Fifteen open bottles travel upright in a bar trolley, in three rows of five from front to rear. Design the holder for one row.

The bottles stand directly on the cabinet's floor tray. They are 80 mm in diameter and 306 mm tall, and weigh 1.4 kg full; litre bottles up to 90 mm across should fit too. A bottle can be lifted by 80 mm at most before it is moved sideways over the holder's edge and out.

Take the middle of the row as datum. The tray is 580 mm long inside. Two upright M4 weld studs, 8 mm long, stand on its floor 274 mm to the front and to the rear; each has a flange at its root, 5.5 mm across and 1 mm high. The outer rows run 63 mm from the tray's side wall. Kerbs and door sills jolt the trolley sideways by about half of gravity. Syrup gets everywhere, so staff must be able to take the holder out and wash it, without tools. 300 a year.

A jolt pushes each bottle with only 1.4 x 4.9 = 7 N, so a light sheet part will do. I use 1.5 mm 5052-H32, laser-cut, folded and anodised against syrup and washing.

It is a hat: a top 522 x 116 mm, standing 70 mm high on two end legs. A bottle clears it within the 80 mm of lift. In the outer rows, 5 mm remains to the tray's wall.

The five holes are 94 mm, for litre bottles with 4 mm of play, at a pitch of 102 mm. That leaves webs of only 8 mm between holes and 11 mm beside them, so a 20 mm lip is folded down along each long edge to stiffen the top.

Each leg ends in a 24 mm foot turned outwards, 570 mm overall, which fits the tray. An 8 x 6 mm slot in each foot drops over its stud, and a knurled nut holds it by hand.

The part in build123d (millimetres):

```python
"""Bottle rack."""

from math import radians, tan
from build123d import *

RIGHT = (1, 0, 0)
LEFT = (-1, 0, 0)
BACK = (0, 1, 0)
UP = (0, 0, 1)
SIDES = (-1, 1)
CORNER_GAP = 0.2  # between the walls of a folded box whose corners are welded shut
RACK_T, RACK_H, RACK_FOOT, RACK_LIP, RACK_SLOT, RACK_STUD_OUT = 1.5, 70, 24, 20, (8, 6), 13
RACK_SPAN = 522
RACK_W = 116
BOTTLE_HOLE = 94
BOTTLE_PITCH = 102
BOTTLES_Y = [(k - 2) * BOTTLE_PITCH for k in range(5)]


def at(origin, z=UP, x=None):
    """A place: its origin, the way its z points and, if it matters, its x."""
    return Plane(origin, x_dir=x or (BACK if z in (LEFT, RIGHT) else RIGHT), z_dir=z).location


def block(x0, x1, y0, y1, z0, z1, mode=Mode.ADD):
    with Locations(((x0 + x1) / 2, (y0 + y1) / 2, (z0 + z1) / 2)):
        Box(abs(x1 - x0), abs(y1 - y0), abs(z1 - z0), mode=mode)


def holes(points, d, way=UP, depth=20):
    """Round holes along way, that reach depth to both sides of their points."""
    with Locations(*[at(p, way) for p in points]):
        Cylinder(d / 2, 2 * depth, mode=Mode.SUBTRACT)


def slots(points, size, turn=0, depth=3):
    with BuildSketch() as openings:
        with Locations(*points):
            SlotOverall(*size, rotation=turn)
    extrude(openings.sketch, amount=depth, both=True, mode=Mode.SUBTRACT)


def bent_line(points, radii):
    """Straights through the points, with a tangent arc at each corner."""
    start = points[0]
    for before, corner, after, radius in zip(points, points[1:], points[2:], radii):
        coming, going = (corner - before).normalized(), (after - corner).normalized()
        setback = radius * tan(radians(coming.get_angle(going)) / 2)
        Line(start, corner - coming * setback)
        start = corner + going * setback
        TangentArc(corner - coming * setback, start, tangent=coming)
    Line(start, points[-1])


def bent_sheet(along, start, end, corners, t, r=None):
    """Sheet t thick, bent at inside radius r (t if left out), from start to end along an axis.
    One of its faces runs through corners, given on the other two axes, with the metal to its left."""
    r = r or t
    face = [Vector(*c) for c in corners]
    ways = [(b - a).normalized() for a, b in zip(face, face[1:])]
    lefts = [Vector(-w.Y, w.X) for w in ways]
    mitres = [lefts[0], *((a + b) / (1 + a.dot(b)) for a, b in zip(lefts, lefts[1:])), lefts[-1]]
    other = [p + m * t for p, m in zip(face, mitres)]
    outside = [a.cross(b).Z > 0 for a, b in zip(ways, ways[1:])]
    plane, way = {"X": (Plane.YZ.offset(start), RIGHT), "Y": (Plane.XZ.offset(-start), BACK), "Z": (Plane.XY.offset(start), UP)}[along]
    with BuildSketch(plane) as section:
        with BuildLine():
            bent_line(face, [r + t * out for out in outside])
            bent_line(other, [r + t * (not out) for out in outside])
            Line(face[0], other[0])
            Line(face[-1], other[-1])
        make_face()
    extrude(section.sketch, amount=end - start, dir=way)


def channel(half, height, foot=0, t=0):
    """Corners of a U on z = 0 whose legs rise to height, or hang if that is negative; with feet it is a hat."""
    end = height - t * (1 if height > 0 else -1) if foot else height
    leg = [(half, 0), (half, end)] + ([(half + foot, end)] if foot else [])
    corners = [(-u, v) for u, v in reversed(leg)] + leg
    return corners if height > 0 else corners[::-1]


def folded_box(size, t, closed=(), foot=0, ends=None, end_foot=0):
    """A web on z = 0 with four walls. foot, end_foot: flanges outward on the walls at +-x and at +-y; ends: another height for those at +-y.
    closed: the corners into which the walls reach, to be welded and blended."""
    x, y, height, bend = size[0] / 2, size[1] / 2, size[2], 2 * t
    bent_sheet("Y", bend - y, y - bend, channel(x, height, foot, t), t)
    bent_sheet("X", bend - x, x - bend, channel(y, ends or height, end_foot, t), t)
    root = bend if height > 0 else -bend
    for a, b in closed:
        block(a * (x - bend), a * x, b * y, b * (y - t), root, height - (root if end_foot else 0))
        block(a * x, a * (x - t), b * (y - bend), b * (y - t - CORNER_GAP), root, height - (root if foot else 0))


def rack(span, width):
    """A hat with a lip down each long edge; z = 0 is its top. Each foot goes over a stud, under a knurled nut, so that it lifts out to be washed."""
    folded_box((span, width, -RACK_H), RACK_T, foot=RACK_FOOT, ends=-RACK_LIP)
    slots([(s * (span / 2 + RACK_STUD_OUT), 0) for s in SIDES], RACK_SLOT, depth=RACK_H + 1)


with BuildPart() as bottles:
    rack(RACK_SPAN, RACK_W)
    holes([(y, 0) for y in BOTTLES_Y], BOTTLE_HOLE)

result = bottles.part
```
